- Rear panel that carries a relay card with 12 wire terminals.
- Datum: case axis, x and z; depth forward from the panel's rear face.
- Room: x 51 to 93, z -38 (deck) to 46, depth 85.
- Card: upright, 74 x 68 x 1.6 mm, its near face at x 61.5. M3 holes at depth 23, z -28 and 32, and at depth 71, z -20 and 24.
- Terminal block: x 63.1 to 77.6, z -28 to 32, standing 0.5 mm out of the rear face. Pushed forward with 100 N.
- Deck: slot 20.4 x 2.4 mm at x 70; M3 screws from below at x 66.5, depths 52 and 70.
- Crossbar in front, 10 mm deep, z 38 to 44: M3 at x 62 and 80.
- Case screw, M3, at (88, 11.5), pulls back with about 50 N.
- Indoors; 1,500 a year.

The card stands in line with the push on its terminals, so the best support is a wall beside it. I fold the panel's inner edge forward by 77 mm; the wall then carries the card on four pressed standoffs, 10 mm long, and takes the push along its own plane. The last standoffs sit 6 mm from its front edge. Pressed M3 standoffs want about 6 mm from the hole's centre to the edge, or the edge bulges and grips them less. A wall of 76 mm, level with the foot's front, would leave them 5 mm, which is 1 mm too near; so the wall runs 1 mm past the foot.

The wall ends in a foot, 30 mm long and turned under the card, with two pressed nuts for the deck's screws. A tongue, 20 x 2 mm, holds the rear face in the deck's slot, and two holes tie its top to the crossbar, which passes through a notch in the wall.

The terminal opening is 15.7 x 61.2 mm, 0.6 mm clear all round, so the card needn't line up exactly. Aluminium of 2 mm, laser cut and folded, holds the pressed fasteners and a riveted bush for the case screw.

The part in FreeCAD (millimetres):

```python
"""Relay panel."""

import FreeCAD as App
import Part
from FreeCAD import Vector

BEND_R = 1.2
PCB = 1.6
ALU = 2  # rear panels; their bends take a radius of one thickness
CLINCH_HOLE = 4.2
M3_LOOSE = 4  # play for screws that meet across bends
CASE_SCREWS = [(-88, 11.5), (88, 11.5)]  # they also earth the case, which slides off and has no wire
DECK = -38
CHASSIS_W = 185
CHASSIS_TOP = 45.5
FLANGE, FLANGE_L, FLANGE_HOLE, WALL_HOLES = 22, 30, 15, (6, 24)  # feet of the outer panels
TONGUE_W = 20
TONGUE_L = 2
RELAY_TONGUE = 70
RELAY_X = 51.5
RELAY_WALL = 76  # to the foot's front
WALL_LEAD = 1  # the wall runs past the foot, to keep 6 mm from the front standoffs' holes to its edge
BUSH_HOLE = 4.5
RAIL_W = 10
RAIL_H = 6
RAIL_Z = 41
ROD_X = 80
RELAY_TIES = (62, ROD_X)
RELAY_POST = 10
WAYS = 12
WAY_PITCH = 5
TERMINAL_H = 14.5
TERMINAL_Z = 2
RELAY_HOLES = [(-21, -30), (-21, 30), (-69, -22), (-69, 22)]
RELAY_CARD_X = RELAY_X + RELAY_POST


def wall_holes(x, depth):
    return [(x + FLANGE_HOLE, y - depth) for y in WALL_HOLES]


def folded(start, corner, end, thickness, extent):
    """Sheet folded square along the corners of its middle line."""
    half = thickness / 2
    radius = max(BEND_R, thickness) + half
    u = (start - corner).normalize()
    v = (end - corner).normalize()
    centre = corner + (u + v) * radius
    middle = (u + v).normalize()
    outer, inner = radius + half, radius - half

    o1, o2, o3 = centre - v * outer, centre - middle * outer, centre - u * outer
    i1, i2, i3 = centre - v * inner, centre - middle * inner, centre - u * inner
    profile = Part.Wire([
        Part.LineSegment(start - v * half, o1).toShape(),
        Part.Arc(o1, o2, o3).toShape(),
        Part.LineSegment(o3, end - u * half).toShape(),
        Part.LineSegment(end - u * half, end + u * half).toShape(),
        Part.LineSegment(end + u * half, i3).toShape(),
        Part.Arc(i3, i2, i1).toShape(),
        Part.LineSegment(i1, start + v * half).toShape(),
        Part.LineSegment(start + v * half, start - v * half).toShape(),
    ])
    return Part.Face(profile).extrude(extent)


def outer_panel(x, depth, ties, tongue):
    """A rear panel whose inner edge, at x, folds forward into a screen with a foot."""
    side = 1 if x > 0 else -1
    wall, edge, foot = x + side * ALU / 2, side * CHASSIS_W / 2, DECK + ALU / 2

    panel = folded(Vector(edge, -ALU / 2, DECK), Vector(wall, -ALU / 2, DECK),
                   Vector(wall, -depth - WALL_LEAD, DECK), ALU, Vector(0, 0, CHASSIS_TOP - DECK))
    relief = Part.makeBox(ALU, FLANGE_L + 4, 5, Vector(wall - ALU / 2, -depth - 2, DECK))  # bend relief
    panel = panel.cut(relief)

    flange = folded(Vector(wall, -depth, 0), Vector(wall, -depth, foot), Vector(x + FLANGE, -depth, foot),
                    ALU, Vector(0, FLANGE_L, 0))
    tab = Part.makeBox(TONGUE_W, ALU, TONGUE_L, Vector(tongue - TONGUE_W / 2, -ALU, DECK - TONGUE_L))
    panel = panel.multiFuse([flange, tab]).removeSplitter()

    cuts = [Part.makeCylinder(CLINCH_HOLE / 2, ALU, Vector(hx, hy, DECK)) for hx, hy in wall_holes(x, depth)]
    screw_x, screw_z = CASE_SCREWS[x > 0]
    cuts.append(Part.makeCylinder(BUSH_HOLE / 2, ALU, Vector(screw_x, -ALU, screw_z), Vector(0, 1, 0)))
    for tie in ties:
        cuts.append(Part.makeCylinder(M3_LOOSE / 2, ALU, Vector(tie, -ALU, RAIL_Z), Vector(0, 1, 0)))
    # the rail passes over the screen
    reach = ALU + RAIL_W + 1
    cuts.append(Part.makeBox(5 * ALU, 2 * reach, 2 * RAIL_H,
                             Vector(x - 5 * ALU / 2, -reach, RAIL_Z - RAIL_H / 2 - 1)))
    return panel.cut(cuts)


panel = outer_panel(RELAY_X, RELAY_WALL, RELAY_TIES, RELAY_TONGUE)

window_w = TERMINAL_H + 1.2
window_h = WAYS * WAY_PITCH + 1.2
window_x = RELAY_CARD_X + PCB + TERMINAL_H / 2
cuts = [Part.makeBox(window_w, ALU, window_h,
                     Vector(window_x - window_w / 2, -ALU, TERMINAL_Z - window_h / 2))]
for y, z in RELAY_HOLES:
    cuts.append(Part.makeCylinder(CLINCH_HOLE / 2, ALU, Vector(RELAY_X, y - ALU, z + TERMINAL_Z), Vector(1, 0, 0)))

result = panel.cut(cuts)
Part.show(result)
```
